- Drives the pan wheel of an antenna tracker, 4 to 1 down.
- Wheel: acetal, 68 teeth, module 0.5, 20°, axis 21.25 away.
- Datum: the motor's front face, z along its shaft. The wheel's teeth lie at z 4.7–8.7.
- Motor shaft: 5 mm, 20 long; a flat, 4.5 across, on its last 10 mm.
- Torque up to 0.1 N m both ways, up to 267 rpm, with many reversals.
- Fitting: motor and pinion rise past the wheel's rim, 35 across, with the axes 22.75 apart, then slide into mesh. The whole part must pass.
- It must come off again when a motor is changed.
- 500 a year; lightly greased, no oil bath.

The ratio gives 17 teeth, just enough to avoid undercut at 20°. Brass C360 runs well against acetal and is easy to hob. At 0.1 N m the tooth force is 0.1 / 0.00425 = 23.5 N. Over the wheel's 4 mm that is about 39 MPa at the root, low for brass.

The teeth are 5.5 mm wide and overlap the wheel by about 0.7 mm on each side, so the height on the shaft is not critical.

The shaft's flat begins above the wheel, so the fixing goes there. The part is 16 mm long, with a 4 mm hub at the shaft's end for an M2 set screw on the flat. Between hub and teeth, a neck of 7.2 mm diameter and 6.5 mm length lets the hob run out. The hub is 9 mm across and passes the wheel's rim with 0.75 mm to spare, the teeth with 0.5 mm.

The bore is reamed to 5.02 mm, a slip fit, so the pinion can be pulled off.

CAD program (build123d, mm):

```python
"""Pinion. z = 0 is its toothed end, 4 mm above the motor's front face; z runs along the shaft, away from the motor."""

from math import acos, cos, pi, radians, sin, tan
from build123d import *

EDGE = 0.3  # edge break and lead-in
PRESS = 0.02  # a reamer this much under size gives a press fit, this much over a slip fit
MODULE = 0.5
PINION_TEETH = 17
BACKLASH = 0.03
PRESSURE_ANGLE = 20
MOTOR_SHAFT_D = 5
PINION_L, PINION_FACE, PINION_HUB_D, PINION_SCREW_Z, PINION_BORE = 16, 5.5, 9, 14, MOTOR_SHAFT_D + PRESS
PINION_NECK_D, PINION_NECK_L = 7.2, 6.5  # the hob runs out here
SET_SCREW_D = 2
UP = (Align.CENTER, Align.CENTER, Align.MIN)
DOWN = (Align.CENTER, Align.CENTER, Align.MAX)
SUB = Mode.SUBTRACT


def gear_outline(teeth):
    """Involute spur teeth; one of them stands on +x."""
    pitch = MODULE * teeth / 2
    base, tip, root = pitch * cos(radians(PRESSURE_ANGLE)), pitch + MODULE, pitch - 1.25 * MODULE
    involute = lambda r: tan(acos(base / r)) - acos(base / r)
    half = lambda r: (pi * MODULE / 2 - BACKLASH) / (2 * pitch) + involute(pitch) - involute(max(r, base))
    polar = lambda r, a: (r * cos(a), r * sin(a))
    start = max(base, root)
    radii = [start + (tip - start) * k / 4 for k in range(5)]
    with BuildSketch(mode=Mode.PRIVATE) as gear:
        with BuildLine():
            for a in (2 * pi * k / teeth for k in range(teeth)):
                for side in (-1, 1):
                    Spline(*[polar(r, a + side * half(r)) for r in radii])
                    if root < base:
                        Line(polar(root, a + side * half(root)), polar(base, a + side * half(base)))
                ThreePointArc(polar(tip, a - half(tip)), polar(tip, a), polar(tip, a + half(tip)))
                ThreePointArc(polar(root, a + half(root)), polar(root, a + pi / teeth), polar(root, a + 2 * pi / teeth - half(root)))
        make_face()
    return gear.sketch


with BuildPart() as pinion:
    extrude(gear_outline(PINION_TEETH), amount=PINION_FACE, dir=(0, 0, 1))
    Cylinder(PINION_NECK_D / 2, PINION_L, align=UP)
    with Locations((0, 0, PINION_L)):
        Cylinder(PINION_HUB_D / 2, PINION_L - PINION_FACE - PINION_NECK_L, align=DOWN)
    Hole(PINION_BORE / 2)
    Cone(MOTOR_SHAFT_D / 2 + EDGE, MOTOR_SHAFT_D / 2, EDGE, align=UP, mode=SUB)
    with Locations(Location((0, 0, PINION_SCREW_Z), (0, 90, 0))):
        Cylinder(SET_SCREW_D / 2, PINION_HUB_D, align=UP, mode=SUB)

result = pinion.part
```
